- Closes a motor built into a robot's wrist and carries its rear bearing, brake and encoder reader.
- Datum: motor axis; z = 0 at the wrist's top face, which is about 46 × 56 mm with an Ø40 bore.
- M3 threads there: (±18, ±15), two for the shield and two for earth wires; (±17, ±23) for a cap that goes on top. Ø3 dowel at (10.5, −23.5).
- Bearing 20 × 27 × 4, from z = −2 to 2. An Ø22 hub turns above it at 6,700 rpm.
- Brake, Ø39.5, hangs at z = −2 on four M2.5 screws on Ø34, at 45°; 0.32 N m.
- Reader on top: M2.5 at (0.5, 22.5) and (8, 22.5).
- Passing through: brake socket at (−17.7, 0), motor leads at (17.7, 7), harness bush 11 × 7.5 at (0, −22).
- 400 a year.

The bearing must run true to the motor's bore, so one piece locates on that bore and holds the bearing. An Ø40 spigot, 2 mm deep, does the first job. It is milled in the same set-up as the Ø27 seat and the dowel's slot, so no error creeps in between them.

The dowel enters a slot, not a round hole. The spigot already centres the shield, with as little as 0.03 mm of play on its diameter, and the wrist's own dowel hole is never placed perfectly. A round Ø3 hole could therefore jam on the dowel or push the bearing off centre. The slot is 3.02 mm wide and 3.6 mm long and points at the motor axis, so that the dowel sets only the angle.

The plate is 4 mm thick and the spigot adds 2. The bearing takes 4 of those 6 mm, which leaves a 2 mm lip above its outer ring. The lip's Ø24.5 opening clears the turning hub by 1.25 mm.

The brake's screw heads sink 2.7 mm, so they stay below the top face, with 3.3 mm of metal under them. Three windows pass the socket, the motor leads and the harness bush.

6061 plate machines well and gives the M2.5 threads 4 mm. Only the rim is painted: the faces stay bare, because the earth screws need metal contact.

The model, in build123d:

```python
"""End shield. The origin is on the motor axis at the wrist's centre: the brief's z = 0 is z = 31 here."""

import math
from collections import namedtuple
from build123d import *

PITCH = {2: 0.4, 2.5: 0.45, 3: 0.5, 4: 0.7, 5: 0.8, 6: 1, 8: 1.25, 10: 1.5, 12: 1.5}  # coarse, but for M12 x 1.5
CLEAR = {2: 2.4, 2.5: 2.9, 3: 3.4, 4: 4.5, 5: 5.5, 6: 6.6, 8: 9, 10: 11}
LEAD_IN = 0.5
FIT = 0.03  # comes off every pilot
CENTRE = [(0, 0)]
UP, DOWN = (Align.CENTER, Align.CENTER, Align.MIN), (Align.CENTER, Align.CENTER, Align.MAX)
WAYS = {"+X": (1, 0, 0), "-X": (-1, 0, 0), "+Y": (0, 1, 0), "-Y": (0, -1, 0), "+Z": (0, 0, 1), "-Z": (0, 0, -1)}
Holes = namedtuple("Holes", "kind way at spots d depth")


def polar(r, angle, centre=(0, 0)):
    return centre[0] + r * math.cos(math.radians(angle)), centre[1] + r * math.sin(math.radians(angle))


def ring(pcd, count, start=0, centre=(0, 0)):
    return [polar(pcd / 2, start + 360 * k / count, centre) for k in range(count)]


def grid(us, vs):
    return [(u, v) for u in us for v in vs]


def point(way, at, spot):
    u, v = spot
    return {"X": (at, u, v), "Y": (u, at, v), "Z": (u, v, at)}[way[1]]


def on(way, at, spot=(0, 0), x=None):
    """A place on a face, with z along the way that the face looks."""
    return Location(Plane(point(way, at, spot), x_dir=WAYS[x or ("+Y" if way[1] == "X" else "+X")], z_dir=WAYS[way]))


def pilot_depth(holes):
    return holes.depth + 3 * PITCH[holes.d]


def cut_holes(*patterns):
    for h in patterns:
        with Locations(*[on(h.way, h.at, spot) for spot in h.spots]):
            Cylinder(h.d / 2, h.depth, align=DOWN, mode=Mode.SUBTRACT)
            if h.kind == "tap":
                Cylinder((h.d - PITCH[h.d]) / 2, pilot_depth(h), align=DOWN, mode=Mode.SUBTRACT)
            if h.kind == "seat":
                Cone(h.d / 2 - LEAD_IN, h.d / 2 + LEAD_IN, 2 * LEAD_IN, align=DOWN, mode=Mode.SUBTRACT)


def panel(us, vs, radius, plane=Plane.XY, inset=0):
    """A rounded rectangle between two pairs of coordinates."""
    with BuildSketch(plane) as sketch:
        with Locations((sum(us) / 2, sum(vs) / 2)):
            RectangleRounded(us[1] - us[0] - 2 * inset, vs[1] - vs[0] - 2 * inset, max(radius - inset, 1))
    return sketch.sketch


def radial_slot(spot, length, width):
    """A slot that points at the motor axis."""
    with BuildSketch() as sketch:
        with Locations(spot):
            SlotOverall(length, width, rotation=math.degrees(math.atan2(spot[1], spot[0])))
    return sketch.sketch


J6_SHAFT_D = 20
WRIST_Y = 28
WRIST_TOP = 31
STATOR_D = 40
CHANNEL = (-5.5, 5.5), (-25.5, -15), 3  # the harness's channel in the wrist; the bush's window lies over it
CAP_SPOTS = grid((-17, 17), (-23, 23))
SHIELD_SPOTS, SHIELD_DOWEL = grid((-18, 18), [-15]), [(10.5, -23.5)]
DOWEL_SLOT = 3.6, 3.02  # length and width: the spigot centres the shield, and the dowel sets only the angle
WRIST_EARTH_SPOTS = grid((-18, 18), [15])  # for the two earth wires
SHIELD, SHIELD_T, SPIGOT_H = ((-23, 23), (-WRIST_Y, WRIST_Y), 5), 4, 2
SHIELD_TOP, SPIGOT_Z = WRIST_TOP + SHIELD_T, WRIST_TOP - SPIGOT_H
ROTOR_BEARING = (J6_SHAFT_D, 27, 4)
BRAKE_SPOTS = ring(34, 4, 45)
BRAKE_SUNK = 2.7
HEADER_X = 17.7
SHIELD_WINDOWS = [((HEADER_X - 3, HEADER_X + 3), (2, 11.5), 2.5), ((-HEADER_X - 3, 3 - HEADER_X), (-4.5, 4.5), 2.5), (CHANNEL[0], (CHANNEL[1][0], -18), CHANNEL[2])]
READER_SPOTS = [(0.5, 22.5), (8, 22.5)]
SHIELD_HOLES = {
    "way": Holes("room", "-Z", SPIGOT_Z, CENTRE, 24.5, SHIELD_T + SPIGOT_H),
    "bearing": Holes("seat", "-Z", SPIGOT_Z, CENTRE, ROTOR_BEARING[1], ROTOR_BEARING[2]),
    "screws": Holes("drill", "-Z", WRIST_TOP, CAP_SPOTS + SHIELD_SPOTS + WRIST_EARTH_SPOTS, CLEAR[3], SHIELD_T),
    "brake": Holes("drill", "-Z", SPIGOT_Z, BRAKE_SPOTS, CLEAR[2.5], SHIELD_T + SPIGOT_H),
    "brake heads": Holes("flat", "+Z", SHIELD_TOP, BRAKE_SPOTS, 5, BRAKE_SUNK),
    "reader": Holes("tap through", "+Z", SHIELD_TOP, READER_SPOTS, 2.5, SHIELD_T),
}

with BuildPart() as part:
    extrude(panel(*SHIELD, Plane.XY.offset(WRIST_TOP)), SHIELD_T)
    with Locations((0, 0, SPIGOT_Z)):
        Cylinder((STATOR_D - FIT) / 2, SPIGOT_H, align=UP)
    chamfer(part.edges().sort_by(Axis.Z)[0], LEAD_IN)
    for window in SHIELD_WINDOWS:
        extrude(panel(*window), SHIELD_TOP, mode=Mode.SUBTRACT)
    extrude(radial_slot(*SHIELD_DOWEL, *DOWEL_SLOT), SHIELD_TOP, mode=Mode.SUBTRACT)
    cut_holes(*SHIELD_HOLES.values())

result = part.part
```
